A seal is needed between the battery hatch and the underside of a robotic mower. The machine gets hosed from below, and the battery's terminals are inside. The hatch is opened only to change the battery, every few years.

Datum: the middle of the battery bay's mouth, in the flat floor of the housing. The mouth is 26.5 × 73.5 mm with corner radii of 4.8 mm. The hatch presses with a raised frame that follows the mouth: its land starts 0.8 mm outside the mouth's edge and is 2.2 mm wide. With the hatch hooked in at one side and screwed down at the other, 1.4 mm remains between land and floor.

The seal stays on the hatch when that is removed. It must not hang into the bay, where the pack slides. Yearly need: 50,000.

The gap is fixed at 1.4 mm and two small screws have to close it, so the seal must be soft. Closed-cell foam takes up no water and needs little force. Cut from 2 mm sheet, it is squeezed by 0.6 / 2 = 30%.

The gasket is a plain frame, 33 × 80 mm outside and 26.6 × 73.6 mm inside. Its inner edge ends level with the bay's mouth, so it stays out of the pack's way. At 3.2 mm it is 1 mm wider than the land, which allows for some error when it is stuck on. Round corners keep its width even all round.

One die cuts both outlines, with no mould to pay for. Because the hatch is hooked at one side and screwed at the other, the squeeze may differ between them. A water-jet test has to confirm the hooked side.

The part in OpenSCAD (millimetres):

```openscad
// Hatch gasket. z = 0 is its face on the hatch's land, 1.4 mm below the datum in the housing's floor; z points up.

$fn = 96;

GASKET_W = 4;
BAY = [88, 11.5, 35];
BAY_CORNER = 3;
THICKNESS = 2;

eps = 0.01;

// The bay's plan, grown by out all round.
module gasket_plan(out) {
    offset(r = BAY_CORNER + out)
        square([2 * (BAY[1] - BAY_CORNER), 2 * (BAY[2] - BAY_CORNER)], center = true);
}

module gasket() {
    difference() {
        linear_extrude(THICKNESS)
            gasket_plan(GASKET_W + 1);
        translate([0, 0, -eps])
            linear_extrude(THICKNESS + 2 * eps)
                gasket_plan(1.8);
    }
}

gasket();
```
